Balls of 3.175 mm roll along this rail and carry the slider of a linear slide. It lies in a milled aluminium seat, 5.82 mm wide and 3 mm deep, in a base 626 mm long. Beside each long edge of the seat stands a soft rib, 0.3 high and 1.07 wide, that can be rolled over.

Measured from the seat's floor, the balls' centres run at 3.5 mm. A 0.6 mm wire travels with them, its middle at 1.5 mm. Castings close both ends of the base and must bear on the base alone. The slider, with its balls in place, is run in from one end.

The worst load is 441 N along the seat's width, shared by about 21 balls. The balls must take load both ways across the seat, without play. Greased, indoors. We need 10,000 a year.

Small balls on a narrow track call for hard steel: 100Cr6, milled, hardened, then ground on back, edges, face and track.

The section is 5.8 × 3 mm. The track is a gothic arch of two 1.65 mm radii, which the ball touches at 45° on each flank, so it resists load both ways. Each ball carries 441 / 21 × 1.41 = 30 N. As drawn, a 3.175 mm ball has 0.01 mm of play at each flank. It is taken up by choosing the balls by size, up to 3.195 mm; their grade says only how true they are.

The 0.8 mm bevels at the face have the area of the ribs: 0.8² / 2 = 0.32 mm², against 0.3 × 1.07. A rolled rib therefore fills its bevel and locks the rail.

A groove in the track's bottom, 1.5 mm wide with a round floor, clears the wire by 0.25 mm and leaves 0.95 mm of steel. Its sides run straight up into the track: a full circle of 1.5 mm would have a mouth only 1.33 mm wide, and a cutter that works from the track can't leave such lips. The balls touch 1.12 mm from the middle, clear of the groove's edges. At each end the track flares to 3.6 mm over 3 mm, so that the first balls roll in without a step. The rail is 624 mm long and ends 1 mm inside the base, clear of the castings.

The model, in CadQuery:

```python
"""Base rail."""

import math
import cadquery as cq

SIDES = (-1, 1)
BASE_L = 626
BALL_D = 3.175
TRACK_R, TRACK_PLAY = 1.65, 0.01  # gothic arch, touching at 45 degrees; the balls are picked by size to take up the play
TRACK_OFFSET = (TRACK_R - BALL_D / 2 - TRACK_PLAY) * math.sqrt(0.5)
RAIL_T, RAIL_W, RAIL_BEVEL = 3, 5.8, 0.8
RAIL_GAP = 0.5  # from a rail's face to the middle of the balls
BASE_RAIL_SHORT = 1
FLARE_D, FLARE_L = 3.6, 3  # the track opens out at its ends, to let the balls roll in: diameter, length
WIRE_WAY_D, WIRE_WAY_X = 1.5, 1.8  # the wire's groove: its width and its round floor's diameter, and that round's distance from the middle of the balls


def mirrored(half):
    """A whole outline from its right half, given from the bottom up."""
    return half + [(-x, y) for x, y in half[::-1]]


RAIL_SECTION = mirrored([(RAIL_W / 2, 0), (RAIL_W / 2, RAIL_T - RAIL_BEVEL), (RAIL_W / 2 - RAIL_BEVEL, RAIL_T)])
TRACK_Z = RAIL_T + RAIL_GAP  # the middle of the balls, over a rail's back
BASE_RAIL_L = BASE_L - 2 * BASE_RAIL_SHORT
length = BASE_RAIL_L

left, right = (
    cq.Workplane("XZ")
    .center(s * TRACK_OFFSET, TRACK_Z + TRACK_OFFSET)
    .circle(TRACK_R)
    .extrude(length / 2, both=True)
    for s in SIDES
)
arch = left.intersect(right)

# straight sides, so that a cutter can reach the floor from the track
wire_way = (
    cq.Workplane("XZ")
    .center(0, TRACK_Z - WIRE_WAY_X / 2)
    .slot2D(WIRE_WAY_X + WIRE_WAY_D, WIRE_WAY_D, 90)
    .extrude(length / 2, both=True)
)

strip = (
    cq.Workplane("XZ")
    .polyline(RAIL_SECTION)
    .close()
    .extrude(length / 2, both=True)
    .cut(arch)
    .cut(wire_way)
)
for s in SIDES:
    flare = cq.Solid.makeCone(
        FLARE_D / 2, BALL_D / 2, FLARE_L, cq.Vector(0, s * length / 2, TRACK_Z), cq.Vector(0, -s, 0)
    )
    strip = strip.cut(cq.Workplane(obj=flare))

result = strip
```
